The upper run of a rubber track has to be held up between sprocket and idler by a roller on a fixed, greased steel pin of 15.92 mm. The pin's axis lies 40 mm below the track's inner face, between two frame plates 116 mm apart; two rows of guide teeth hang 22 mm down from the track, each filling the space from 9 to 22 mm either side of its centre line. The track runs at 0.75 m/s in wet grit and presses with up to 200 N when it whips.

The load is light, so the roller needs no ball bearings. Acetal runs on the greased pin by itself and doesn't rust. Over the 114 mm long bore, 200 N makes 200 / (16 x 114) = 0.11 MPa, and the bore slides at only 0.15 m/s.

The 40 mm height gives an 80 mm diameter. Two treads, each 22 mm wide, carry the track either side of its teeth. Between them the waist is 52 mm wide and 30 mm in diameter. The teeth clear it by 4 mm at each side and 3 mm at their tips.

The 30 mm hub runs on past the treads to a length of 114 mm, which leaves 1 mm at each frame plate. The plates thus keep the roller in place without collars or clips.

It is turned from rod and reamed right through to 16.2 mm, which gives the pin 0.28 mm of play.

The part in CadQuery (millimetres):

```python
"""Top roller."""

import cadquery as cq

WHEEL_W = 96
WAIST_W = 52
ROLLER_D = 80
FRAME_IN = 58
PIN_D = 16

r, end, bore = ROLLER_D / 2, FRAME_IN - 1, PIN_D / 2 + 0.1
half = [(15, WAIST_W / 2), (r - 1.5, WAIST_W / 2), (r, WAIST_W / 2 + 1.5), (r, WHEEL_W / 2 - 2), (r - 2, WHEEL_W / 2), (15, WHEEL_W / 2), (15, end), (bore + 0.6, end), (bore, end - 0.6)]

# Radii and heights of a turned piece, revolved about Z.
result = (
    cq.Workplane("XZ")
    .polyline(half + [(x, -z) for x, z in reversed(half)])
    .close()
    .revolve(360, (0, 0, 0), (0, 1, 0))
)
```
